- Encloses the chains and gears on an outdoor robot's end plate.
- Datum: middle of the plate's lower edge, on its inner face; x sideways, y up, z outward, mm.
- Plate outline: 400 wide to y=100, then a tower from 256 wide, narrowing to 160 at y=255. The sponge gasket on it is squeezed to z=17.
- Moving parts and screw heads inside reach z=67.
- Two gear blocks, 64 wide at x=±135, pass through the lower side as far as z=37.
- Posts with M4 threads end at (±46, 250.4, 54), facing up; at (±97, 148, 77.7), facing out; and at (±192.6, 47, 67.7), facing sideways and 30° outward.
- Snap-in drain valves for 6 mm holes must drain it, whether it tilts toward the plate or away from it.
- Sun, sand, rain, -20 to 60 °C; knocks in carrying. 600 a year, without a steel mould.

At 600 a year and with no steel mould, a large shallow shell suits vacuum forming. ASA keeps its colour and toughness in the sun. A 4 mm sheet thins over the raised tool to 2.3 mm at the least, and the sides lean in by 3° to release.

The shell follows the plate's outline from the gasket at z=17 to z=80. Its inside is then at 77.7, which meets the face posts and clears the moving parts by more than 10 mm. The two outer vertical edges are rounded to 22 mm, so the side screws stand square on the curve; the face's other edges have 5 mm.

Notches 65.6 mm wide are routed for the gear blocks and leave 0.8 mm all round, for a separate seal to close. Six 4.5 mm holes take the screws.

Four 6 mm holes in the floor take drain valves. One lies 52 mm from the rim, for the tilt away from the plate. Three lie 8 mm from the rim, for the tilt toward it, because the gear blocks part the floor there: one between the blocks at x=66, and one beyond each at x=±186. With the middle one alone, water outside the blocks would be dammed until it reached at least 20 mm from the rim.

The part in CadQuery (millimetres):

```python
"""Cover."""

import cadquery as cq
from math import atan2, cos, radians, sin, tan

BEAM_UP = 148  # beam's middle over the plate's lower edge
PLATE_W, PLATE_H, PLATE_T = 400, 255, 15
SHOULDER_H, WAIST_W, TOP_W = 100, 256, 160
TOP_R, WAIST_R, EDGE_R = 18, 22, 5
COVER_FROM, COVER_TO, COVER_CORNER = PLATE_T + 2, 80, 22
COVER_WALL = 2.3  # the least that forming leaves of a sheet of 4
COVER_DRAFT = 3  # the sides lean in so that they leave the tool
COVER_SLOPE = tan(radians(COVER_DRAFT))
POST, WALL_POST_L, COVER_SCREW_Z = 12, 45, 54  # posts under the cover screws
POST_IN = round(COVER_WALL + (PLATE_T + WALL_POST_L - COVER_FROM) * COVER_SLOPE + POST / 2 + 0.05, 1)
TOP_POSTS = [(a * 46, PLATE_H - POST_IN) for a in (-1, 1)]
SIDE_POSTS = [(a * 187, 47) for a in (-1, 1)]
SIDE_SCREW_ANGLE = 30
FACE_POSTS = [(a * 97, BEAM_UP) for a in (-1, 1)]
# Duckbill drains in the cover's floor: X, and from the rim. The gear blocks part the floor near the rim, so each bay there has its own
VALVE_HOLE, VALVES = 6, [(66, 8), (-66, 52), (-186, 8), (186, 8)]
WHEEL_X = 135
BLOCK_W = 64
BLOCK_BACK = 37
CLEAR = {3: 3.4, 4: 4.5, 5: 5.5, 6: 6.6}


def polar(r, angle):
    return r * cos(angle), r * sin(angle)


def plate_outline(inset=0):
    """The carriage's outline: a wide sill with two shoulders, and a tower for the motor."""
    lean = atan2((WAIST_W - TOP_W) / 2, PLATE_H - SHOULDER_H)
    shift = inset * (1 / cos(lean) - tan(lean))
    side = [(PLATE_W / 2 - inset, inset), (PLATE_W / 2 - inset, SHOULDER_H - inset),
            (WAIST_W / 2 - shift, SHOULDER_H - inset), (TOP_W / 2 - shift, PLATE_H - inset)]
    points = side + [(-x, y) for x, y in side[::-1]]
    waist = cq.selectors.BoxSelector((-WAIST_W / 2 - 5, SHOULDER_H / 2, -1), (WAIST_W / 2 + 5, SHOULDER_H + 5, 1))
    return (
        cq.Sketch()
        .polygon(points + points[:1])
        .vertices(">Y").fillet(TOP_R - inset)
        .reset()
        .vertices(waist).fillet(WAIST_R + inset)
        .reset()
    )


def cover_body(inset, below=0):
    """The cover as a solid, or with inset the room inside it; below carries it on past the rim."""
    z0, z1 = COVER_FROM - below, COVER_TO - inset
    body = (
        cq.Workplane("XY", origin=(0, 0, z0))
        .placeSketch(plate_outline(inset - below * COVER_SLOPE))
        .extrude(z1 - z0, taper=COVER_DRAFT)
    )
    body = body.faces(">Z").edges("<X or >X").fillet(COVER_CORNER - inset)
    crown = body.faces().filter(lambda f: abs(f.normalAt().y) < 1e-4)
    rim = crown.edges("not |Y").filter(lambda e: e.Center().z > z0 + 1)
    return rim.fillet(EDGE_R - inset)


COVER_LEAN = (COVER_SCREW_Z - COVER_FROM) * COVER_SLOPE
CORNER_Z = COVER_TO - COVER_CORNER
CORNER_X = PLATE_W / 2 - (CORNER_Z - COVER_FROM) * COVER_SLOPE - COVER_CORNER / cos(radians(COVER_DRAFT))
SIDE_WAY = polar(1, radians(SIDE_SCREW_ANGLE))
COVER_SCREWS = [((x, PLATE_H - COVER_LEAN, COVER_SCREW_Z), (0, 1, 0)) for x, y in TOP_POSTS] + \
               [((e * (CORNER_X + COVER_CORNER * SIDE_WAY[0]), y, CORNER_Z + COVER_CORNER * SIDE_WAY[1]), (e * SIDE_WAY[0], 0, SIDE_WAY[1]))
                for e, (x, y) in zip((-1, 1), SIDE_POSTS)] + \
               [((x, y, COVER_TO), (0, 0, 1)) for x, y in FACE_POSTS]
COVER_NOTCH_W, COVER_NOTCH_TO = BLOCK_W + 1.6, BLOCK_BACK + 0.8

# At the rim of the cover's lower wall: Y runs along the wall from the rim, Z out of the cover.
SILL = cq.Plane(origin=(0, 0, COVER_FROM), xDir=(1, 0, 0), normal=(0, -1, COVER_SLOPE))

outside, inside = cover_body(0), cover_body(COVER_WALL, 2)
notches = (
    cq.Workplane("XY")
    .pushPoints([(-WHEEL_X, 0), (WHEEL_X, 0)])
    .box(COVER_NOTCH_W, 16, 2 * COVER_NOTCH_TO)
    .edges("|Y").fillet(4)
)
cover = outside.cut(inside).cut(notches)

for p, n in COVER_SCREWS:
    screw = cq.Workplane(cq.Plane(origin=p, normal=n)).workplane(offset=1).circle(CLEAR[4] / 2).extrude(-5)
    cover = cover.cut(screw)

valves = cq.Workplane(SILL).workplane(offset=1).pushPoints(VALVES).circle(VALVE_HOLE / 2).extrude(-5)
cover = cover.cut(valves)

result = cover
```
